Close the gear case of a toy car's driven wheel and carry the outer end of its axle. 400,000 a year.

Datum: axle axis; y, z across it; x outward from the case's open rim; mm.

- Case opening (y, z): (9.5, -9.2), (-9.5, -9.2), (-9.5, 1), (-12.3, 7.5), (-11.9, 16.5), (-4, 21.3), (12.4, 20), (12.3, 13), (9.5, 7), corners rounded; wall 1.3.
- Screw ears at (-14.3, 21.2) and (14.6, 3.5), faces at x -1.6, for 2.2 x 6.5 screws with heads 4.2 x 1.8.
- Axle: 2 diameter, 650 rpm, also held in the case at x -7.4. Its gear's face is at x -0.6.
- Idler shaft: 2 diameter, at (-1.9, 10.8), ends at x 0.8.
- Motor shaft: 2 diameter, at (8.4, 16), ends at x 1.1, must not rub.
- Wheel: 34 diameter, inner face x 2.6, hollow to radius 10.65, hub from x 5.8, tread centre x 9.1. It carries up to 2 N.
- The case holds grease.

The wheel overhangs, so the axle bearing matters most. A 2 mm plate alone would leave 7.1 mm from its face to the tread's centre. A 5 mm boss reaches into the hollow wheel instead, to x 5.6, and cuts this to 3.5 mm. The 2.2 mm bore is then 6 mm long. The overhang turns 2 N at the tread into 2 x 16.5 / 13 = 2.5 N at the boss's end. That is 2.5 / (2 x 6) = 0.21 N/mm² averaged over the bore, so the axle can run directly in ABS without a bush.

On the inside a 4.2 mm collar stands 0.4 mm proud. The axle gear rubs there, and its moulded face stays off the plate.

The idler's shaft ends in a blind 2.05 mm hole, and the motor's ends inside a 3 mm hole without touching.

The wheel turns 0.6 mm away from the plate and covers the screw at (14.6, 3.5), so that head must be sunk; the other is made alike. Their bosses reach back to the case's ears, which puts the heads 0.3 mm below the outer face.

All holes and bosses lie along x, so a plain two-part injection mould makes it.

The model, in CadQuery:

```python
"""Drive lid. The origin is on the floor in the car's middle, under the axle; the brief's datum lies at x 32.6, y 0, z 17."""

from math import acos, atan2, cos, degrees, dist, radians, sin, tan
import cadquery as cq

WALL = 1.5
DRAFT = 1
CLEAR_D = 2.5
BOSS_D = 4.6
CUP_D = 7.4
WELL_D = 4.9
PIN_D = 2
RUN_D = 2.2
LEAD_IN = 0.3
REAR_TYRE_D = 34
AXLE = (0, REAR_TYRE_D / 2)
MODULE = 0.5
PINION_Z, IDLER_Z, AXLE_GEAR_Z = 10, 36, 34
DRIVE_MOTOR, DRIVE_X = (8.4, 33), (24.2, 26.2, 32.6, 34.6)  # motor face, case floor, lid's inner and outer face
AXLE_BOSS_X = 38.2
THRUST_D = 4.2
THRUST_H = 0.4
CASE_WALL = 1.3
DRIVE_ROOM = [(9.5, 7.8, 9.2), (-9.5, 7.8, 9.2), (-9.5, 18, 1), (-12.3, 24.5, 8), (-11.9, 33.5, 8), (-4, 38.3, 8), (12.4, 37, 3.9), (12.3, 30, 2), (9.5, 24, 3)]
DRIVE_SCREWS = [(-14.3, 38.2), (14.6, 20.5)]
DRIVE_EAR_X = 31


def polar(centre, radius, angle):
    return centre[0] + radius * cos(radians(angle)), centre[1] + radius * sin(radians(angle))


def bearing(a, b):
    """The direction from a to b, in degrees."""
    return degrees(atan2(b[1] - a[1], b[0] - a[0]))


def turning(points):
    """1 if the outline runs anticlockwise, else -1."""
    return 1 if sum(a[0] * b[1] - a[1] * b[0] for a, b in zip(points, points[1:] + points[:1])) > 1e-9 else -1


def inset(points, by):
    """The outline with its sides moved inward by one distance."""
    count, sense, moved = len(points), turning(points), []
    for k, corner in enumerate(points):
        ax, ay = polar((0, 0), sense, bearing(points[k - 1], corner) + 90)
        bx, by_ = polar((0, 0), sense, bearing(corner, points[(k + 1) % count]) + 90)
        bend = ax * by_ - ay * bx
        reach = by / (1 + ax * bx + ay * by_)
        radius = max(corner[2] - by * (1 if bend * sense > 0 else -1), 0.3)
        moved.append((corner[0] + (ax + bx) * reach, corner[1] + (ay + by_) * reach, radius))
    return moved


def outline(points, level):
    """The closed outline across x at a level, with its corners rounded."""
    corners = [cq.Vector(u, v, 0) for u, v, _ in points]
    sketch = cq.Workplane("YZ", origin=(level, 0, 0))
    for k, corner in enumerate(corners):
        back, on = corners[k - 1] - corner, corners[(k + 1) % len(corners)] - corner
        half = back.getAngle(on) / 2
        leg = min(points[k][2] / tan(half), 0.49 * back.Length, 0.49 * on.Length)
        start, end = corner + back.normalized() * leg, corner + on.normalized() * leg
        crown = corner + (back.normalized() + on.normalized()).normalized() * (leg * (1 - sin(half)) / cos(half))
        sketch = sketch.lineTo(start.x, start.y) if k else sketch.moveTo(start.x, start.y)
        sketch = sketch.threePointArc((crown.x, crown.y), (end.x, end.y))
    return sketch.close()


def boss(place, d, start, end):
    """A round boss, d across at its free end (start), growing toward its root."""
    length = abs(end - start)
    return cq.Solid.makeCone(d / 2, d / 2 + length * tan(radians(DRAFT)), length, cq.Vector(start, *place), cq.Vector(end - start, 0, 0))


def bore(places, d, mouth, end):
    """The room in round holes."""
    return cq.Workplane("YZ", origin=(mouth, 0, 0)).pushPoints(places).circle(d / 2).extrude(end - mouth)


def centres(module, a, b):
    return module * (a + b) / 2


FIRST, SECOND = centres(MODULE, PINION_Z, IDLER_Z), centres(MODULE, PINION_Z, AXLE_GEAR_Z)
SPAN = dist(AXLE, DRIVE_MOTOR)
IDLER = polar(AXLE, SECOND, bearing(AXLE, DRIVE_MOTOR) + degrees(acos((SECOND**2 + SPAN**2 - FIRST**2) / (2 * SECOND * SPAN))))


def make_drive_lid():
    _, _, inner, outer = DRIVE_X
    lid = outline(inset(DRIVE_ROOM, 0.1 - CASE_WALL), inner).extrude(outer - inner)
    for place in DRIVE_SCREWS:
        angle = bearing(place, IDLER)
        ear = (
            cq.Workplane("YZ", origin=(inner, 0, 0))
            .polyline([polar(place, 3.2, angle + 90), polar(place, 3.2, angle - 90), polar(IDLER, 1, 0)])
            .close()
            .extrude(outer - inner)
        )
        lid = lid.union(ear)
    for place in DRIVE_SCREWS:
        lid = lid.union(boss(place, CUP_D - 0.6, DRIVE_EAR_X, outer))
    lead_in = cq.Solid.makeCone(
        RUN_D / 2 + LEAD_IN, RUN_D / 2 - LEAD_IN * 0.2, LEAD_IN * 1.2, cq.Vector(inner - THRUST_H, *AXLE), cq.Vector(1, 0, 0)
    )
    return (
        lid.union(boss(AXLE, BOSS_D + 0.4, AXLE_BOSS_X, outer))
        .cut(bore(DRIVE_SCREWS, WELL_D - 0.4, outer, DRIVE_EAR_X + WALL))
        .cut(bore(DRIVE_SCREWS, CLEAR_D, outer, DRIVE_EAR_X))
        .union(boss(AXLE, THRUST_D, inner - THRUST_H, inner))
        .cut(bore([AXLE], RUN_D, inner - THRUST_H, AXLE_BOSS_X))
        .cut(lead_in)
        .cut(bore([IDLER], PIN_D + 0.05, inner, outer - 0.9))
        .cut(bore([DRIVE_MOTOR], PIN_D + 1, inner, outer))
    )


result = make_drive_lid()
```
